An underwater robot needs a member between the stern ends of its two upper rails, which are 25.4 mm square slotted bars with inner faces 355.6 mm apart. Measured from the member's middle, a thruster bolts to its aft face with M6 screws 32 mm to each side, and a hand switch to its front face with M6 screws 99 and 121 mm to the left; both must be able to shift sideways. The thruster pushes up or down with up to 50 N, 87.7 mm aft of the member's axis. The rails end flush with the aft face, so there is room for a corner bracket only in front, one at each end, with an M6 screw 12.7 mm from its heel into each bar. The rails' slots are 6.5 mm wide, and the rails may be drilled across for a key. It lives in pool water; one is needed a year.

Twist is what could work this bar loose: 50 N × 87.7 mm = 4.4 N m, or 2.2 N m at each end. A bracket alone holds to the rail by one screw, and the bar could turn about that. I therefore tap the bar's core M6 at both ends, 17 mm deep, for a screw whose head lies in the rail's slot. It stands 25.4 mm from the bracket's screw, so the pair resists the twist with 2.2 / 0.0254 = 87 N each.

The bar itself is 25.4 mm slotted profile in 6063-T6, sawn to 355.6 mm to fill the gap. Its slots let thruster and switch slide sideways without new holes, and its 5 mm core bore takes the M6 tap directly. After tapping it is anodised against the pool water.

The model, in build123d:

```python
"""Stern crossbar. Each end has a screw beside its bracket's, so that the stern thruster can't turn it.
It runs along z from its left end, at z = 0, so its middle lies at half its length; x points ahead and y up."""

from functools import cache
from build123d import *

BAR = 25.4  # 10-series slotted bar
HALF = BAR / 2
BAR_CORNER = 2.4
BAR_BORE = 5
SLOT_MOUTH, SLOT_LIP, SLOT_DEPTH = 6.5, 2.2, 8.2
SLOT_WIDE, SLOT_SHOULDER, SLOT_FLOOR = 14.4, 3.9, 5.8
CROSSBAR = 355.6
RAIL_TAP = 17  # depth of the M6 in each end
BOTTOM = (Align.CENTER, Align.CENTER, Align.MIN)


def slot_outline(face):
    """A T-slot in a face that lies so far from the middle, toward +y."""
    side = [(SLOT_MOUTH / 2, 0), (SLOT_MOUTH / 2, SLOT_LIP), (SLOT_WIDE / 2, SLOT_LIP), (SLOT_WIDE / 2, SLOT_SHOULDER), (SLOT_FLOOR / 2, SLOT_DEPTH)]
    return [(u, face - d) for u, d in side[::-1]] + [(-u, face - d) for u, d in side]


@cache
def bar_section():
    with BuildSketch() as section:
        RectangleRounded(BAR, BAR, BAR_CORNER)
        with PolarLocations(0, 4):
            Polygon(*slot_outline(HALF), align=None, mode=Mode.SUBTRACT)
        fillet([v for v in section.vertices() if abs(max(abs(v.X), abs(v.Y)) - HALF) < 0.01 and min(abs(v.X), abs(v.Y)) < SLOT_MOUTH], 0.8)
        Circle(BAR_BORE / 2, mode=Mode.SUBTRACT)
    return section.sketch


length = CROSSBAR

with BuildPart() as bar:
    extrude(bar_section(), length)
    with Locations((0, 0, 0), (0, 0, length - RAIL_TAP)):
        Cylinder(3, RAIL_TAP, align=BOTTOM, mode=Mode.SUBTRACT)

result = bar.part
```
